- A round stool frame, 280 mm across and 25 mm thick, has two side segments whose straight faces stand 65 mm either side of the axis. This part closes the ring between them, and 240 are needed a year.
- Datum: the stool's axis and the frame's underside; x runs from one side segment to the other, y outward.
- Each straight face has a round-ended mortise, 26 mm along y, 8 mm high and 23 mm deep, centred at y = 85, z = 12.5.
- A leg stands below, with two round-ended tenons, 27.8 mm along x, 7.8 mm thick and 19 mm high, at y = 105 and 125. It pushes up with as much as 700 N, from a foot at y = 158.
- A nut block 72 mm wide, centred on the axis, crosses the opening. Light must show on both sides of it.
- The side segments' rim has beads between 1 mm quirks, 4.5 and 8.5 mm from each edge; their top has vee lines at radii 108 and 134 and a shallow hollow at 123. These must run on unbroken.
- Indoor use.

The leg tenons lie along x, so mahogany with its grain along x gives them long grain to glue to. The same grain runs into the end tenons and keeps them strong.

The inner edge is straight, at y = 65. That leaves a 29 mm slot beside the nut block, and a shoulder on both sides of each end tenon. Each tenon is 25.8 × 7.8 mm, 0.2 mm under its mortise, and 22 mm long, with 1 mm left for glue. At about a third of the thickness it leaves sound cheeks in the side segments.

The leg's foot stands 73 mm outside the tenons' centreline: 700 N × 73 mm is a 51 Nm twist at worst, shared by the two tenons and their glued shoulders. I would prove that by test.

The board is stood on end to rout the tenons. Rim, top lines and the 20 mm deep leg mortises are cut once the ring is glued, which is the surest way to carry the moulding across the joints.

CAD program (FreeCAD, mm):

```python
"""Cross rail."""

import math

import FreeCAD as App
import Part
from FreeCAD import Vector

FIT = 0.2
EASE = 2  # radius on the edges of frame and legs
QUIRKS = (4.5, 8.5)  # from the edge
QUIRK_W, QUIRK_DEPTH = 1, 1.8
BEAD_R, BEAD_FLAT = 1.5, 0.1  # the beads' crowns are planed off with the face
FRAME_R = 140
FRAME_T = 25
OPENING = 130
LINE_RADII, LINE_DEPTH = (108, 134), 0.6  # vee lines round the top
COVE_X, COVE_R = 123, 8  # a shallow hollow between them, as deep as they are
RAIL_TENON_Y, RAIL_TENON_W, RAIL_TENON_T, RAIL_TENON_L = 85, 26, 8, 22
MORTISE_ROOM = 1  # for glue, under each tenon
LEG_TENON_X, LEG_TENON_PITCH, LEG_TENON_W, LEG_TENON_T, LEG_TENON_L = 115, 20, 28, 8, 19  # twin tenons

X, Y, Z = Vector(1, 0, 0), Vector(0, 1, 0), Vector(0, 0, 1)


def slot(centre, along, across, length, width):
    """A round-ended face, with its length and width in the directions given."""
    tip = along * (length / 2)
    a = along * ((length - width) / 2)
    b = across * (width / 2)
    return Part.Face(Part.Wire([
        Part.LineSegment(centre - a - b, centre + a - b).toShape(),
        Part.Arc(centre + a - b, centre + tip, centre + a + b).toShape(),
        Part.LineSegment(centre + a + b, centre - a + b).toShape(),
        Part.Arc(centre - a + b, centre - tip, centre - a - b).toShape(),
    ]))


def quirk_ring():
    """One quirk with the flanks of its two beads, run round the frame at z = 0."""
    half, sunk = QUIRK_W / 2, FRAME_R + BEAD_FLAT - BEAD_R
    floor = FRAME_R - QUIRK_DEPTH
    crown = FRAME_R + BEAD_FLAT
    outside = FRAME_R + 1
    top = half + BEAD_R
    mid = BEAD_R * math.sqrt(0.5)

    groove = Part.makePolygon([
        Vector(sunk, 0, half),
        Vector(floor, 0, half),
        Vector(floor, 0, -half),
        Vector(sunk, 0, -half),
    ])
    lower_bead = Part.Arc(
        Vector(sunk, 0, -half), Vector(sunk + mid, 0, mid - top), Vector(crown, 0, -top)
    ).toShape()
    rim = Part.makePolygon([
        Vector(crown, 0, -top),
        Vector(outside, 0, -top),
        Vector(outside, 0, top),
        Vector(crown, 0, top),
    ])
    upper_bead = Part.Arc(
        Vector(crown, 0, top), Vector(sunk + mid, 0, top - mid), Vector(sunk, 0, half)
    ).toShape()
    profile = Part.Wire(groove.Edges + [lower_bead] + rim.Edges + [upper_bead])
    return Part.Face(profile).revolve(Vector(0, 0, 0), Z, 360)


def frame_disc():
    """The round that the four rails make together, with the mortises for this rail's leg."""
    disc = Part.makeCylinder(FRAME_R, FRAME_T)
    disc = disc.makeFillet(EASE, [e for e in disc.Edges if isinstance(e.Curve, Part.Circle)])
    quirk = quirk_ring()
    for q in QUIRKS:
        for z in (q, FRAME_T - q):
            disc = disc.cut(quirk.translated(Vector(0, 0, z)))
    for r in LINE_RADII:
        vee = Part.makePolygon([
            Vector(r + LINE_DEPTH, 0, FRAME_T),
            Vector(r, 0, FRAME_T + LINE_DEPTH),
            Vector(r - LINE_DEPTH, 0, FRAME_T),
            Vector(r, 0, FRAME_T - LINE_DEPTH),
            Vector(r + LINE_DEPTH, 0, FRAME_T),
        ])
        disc = disc.cut(Part.Face(vee).revolve(Vector(0, 0, 0), Z, 360))
    cove = Part.makeTorus(COVE_X, COVE_R, Vector(0, 0, FRAME_T + COVE_R - LINE_DEPTH))
    disc = disc.cut(cove)
    for side in (-1, 1):
        centre = Vector(0, LEG_TENON_X + side * LEG_TENON_PITCH / 2, 0)
        mortise = slot(centre, X, Y, LEG_TENON_W, LEG_TENON_T)
        disc = disc.cut(mortise.extrude(Z * (LEG_TENON_L + MORTISE_ROOM)))
    return disc


blank = Part.makeBox(OPENING, FRAME_R, FRAME_T, Vector(-OPENING / 2, OPENING / 2, 0))
tenon_end = OPENING / 2 + RAIL_TENON_L
tenons = slot(
    Vector(-tenon_end, RAIL_TENON_Y, FRAME_T / 2), Y, Z, RAIL_TENON_W - FIT, RAIL_TENON_T - FIT
).extrude(X * (2 * tenon_end))

result = frame_disc().common(blank).fuse(tenons).removeSplitter()
Part.show(result)
```
